The turret's controller board stands upright behind its head, parts facing forwards, open to view. Design its tray, with a seat for the stop switch on top; 20 a year.

Datum: the deck's rear face, at its top edge, on the tray's centre line.

- Deck: the face runs 11 mm down. Pilots at x ±6, 2.5 mm down, for 10 mm tapping screws needing 6 mm of grip.
- Board: 44 x 60 x 1.6 mm, lower corners cut by 13 mm, centred 32 mm up. Holes at x ±18.5, 59 mm up, and x ±7, 5.5 mm up. Pins stand 1.4 mm out behind.
- USB plug: from +x, 47 mm up, 6.1 mm before the board's front, grip 10.5 x 7.4 mm.
- Switch: 7 x 7 x 7.2 mm, pressed downwards, two pin rows 5 mm apart below. Keep it within 35 mm of the pan axis, which is 21 mm before the deck's face, at x 3.
- The turning head comes within 12.6 mm of the deck's face.

Plugs push the board backwards with 20 N.

A plug's push bends the tray backwards over the deck, so I print it in PLA on its back, with the layers in the plane that bends.

A tongue 20 mm wide and 4 mm thick covers the deck's full 11 mm face. It leaves the 10 mm screws their 6 mm of grip. Across the screw holes it sees 20 × 34.5 / (15.2 × 4² / 6) = 17 MPa.

The tray follows the board's outline at 48 x 64 mm, with a 3 mm back and 1.6 mm walls. It lies flush with the back of the tongue and is 16 mm deep, so its rim stops 12 mm before the deck's face, clear of the head. Four standoffs of 3 mm keep the pins off the back. A notch in the +x wall admits the USB plug.

The switch is glued into a pocket on top, open to the front. Its body stands on a 3 mm rib between the two pin rows, so a press goes into the tray and not into the solder.

The part in build123d (millimetres):

```python
"""Board tray, lying on its back: in use y is up and z is forwards. Its origin is the middle of its back; the brief's datum is at (0, -32, 4)."""

import math
from build123d import *

GLUE = 0.15  # a side, round the glued switch
LEAD_IN = 0.5
WALL = 1.6
PILOT = 1.6
CLEAR = 2.4
DECK_T = 5
DECK_LIP, TONGUE_T = (3, 6), 4  # the tray's tongue bears on this lip when a plug is pushed home
TRAY_W = 48
TRAY_H = 64
TRAY_DEEP = 16
TRAY_BACK = 3
TRAY_TAPER = 14
TRAY_R = 3
TRAY_SCREWS = [(x, -TRAY_H / 2 - DECK_T / 2) for x in (-6, 6)]
STANDOFF_D, STANDOFF_H = 5, 3
SWITCH_W = 7
SWITCH_AT, SWITCH_SUNK, SWITCH_RIB = (-12, TRAY_H / 2 + 5, WALL + GLUE + SWITCH_W / 2), 6, 3  # its seat on top of the tray, behind the head
BOARD_T = 1.6
BOARD_SCREWS = [(-18.5, 27), (18.5, 27), (-7, -26.5), (7, -26.5)]
NANO_AT = (0, 15)
NANO_STAND = 2.5
USB_SOCKET = (9.2, 7.7, 4)
USB_GRIP = (12, 10.5, 7.4)
USB_Z = NANO_STAND + BOARD_T + USB_SOCKET[2] / 2
ABOVE = (Align.CENTER, Align.CENTER, Align.MIN)


def shield(width, height, taper, radius):
    """The outline of the tray and its board: round at the top, tapered at the bottom."""
    w, h = width / 2, height / 2
    with BuildSketch() as sketch:
        Polygon((taper - w, -h), (w - taper, -h), (w, taper - h), (w, h), (-w, h), (-w, taper - h), align=None)
        fillet(sketch.vertices().group_by(Axis.Y)[-1], radius)
    return sketch.sketch


board_top = TRAY_BACK + STANDOFF_H + BOARD_T
with BuildPart() as tray:
    extrude(shield(TRAY_W, TRAY_H, TRAY_TAPER, TRAY_R), amount=TRAY_DEEP)
    with BuildSketch(Plane.XY.offset(TRAY_BACK)):
        add(shield(TRAY_W - 2 * WALL, TRAY_H - 2 * WALL, TRAY_TAPER - WALL * (2 - math.sqrt(2)), TRAY_R - WALL))
    extrude(amount=TRAY_DEEP, mode=Mode.SUBTRACT)
    with Locations((0, -TRAY_H / 2, 0)):  # the tongue that is screwed to the deck's end
        Box(TRAY_W - 2 * TRAY_TAPER, DECK_T + DECK_LIP[1], TONGUE_T, align=(Align.CENTER, Align.MAX, Align.MIN))
    with Locations(*BOARD_SCREWS):
        Cylinder(STANDOFF_D / 2, TRAY_BACK + STANDOFF_H, align=ABOVE)
        Hole(PILOT / 2)
    with Locations(*TRAY_SCREWS):
        Hole(CLEAR / 2)
    with Locations((TRAY_W / 2, NANO_AT[1], board_top + USB_Z - USB_GRIP[2] / 2 - LEAD_IN)):
        Box(3 * WALL, USB_GRIP[1] + 1, TRAY_DEEP, align=ABOVE, mode=Mode.SUBTRACT)
    x, seat, middle = SWITCH_AT
    pocket = SWITCH_W + 2 * GLUE
    with Locations((x, TRAY_H / 2, 0)):  # the stop switch's seat: its body stands on a rib between its two rows of pins
        Box(pocket + 2 * WALL, seat + SWITCH_SUNK - TRAY_H / 2, pocket + WALL, align=(Align.CENTER, Align.MIN, Align.MIN))
    with BuildSketch(Plane.YZ.offset(x)):
        rear, front, wall = middle - SWITCH_RIB / 2, middle + SWITCH_RIB / 2, TRAY_H / 2 - WALL
        Polygon((TRAY_H / 2, WALL), (seat + SWITCH_SUNK, WALL), (seat + SWITCH_SUNK, TRAY_DEEP), (wall, TRAY_DEEP), (wall, front), (seat, front), (seat, rear), (TRAY_H / 2, rear), align=None)
    extrude(amount=pocket / 2, both=True, mode=Mode.SUBTRACT)

result = tray.part
```
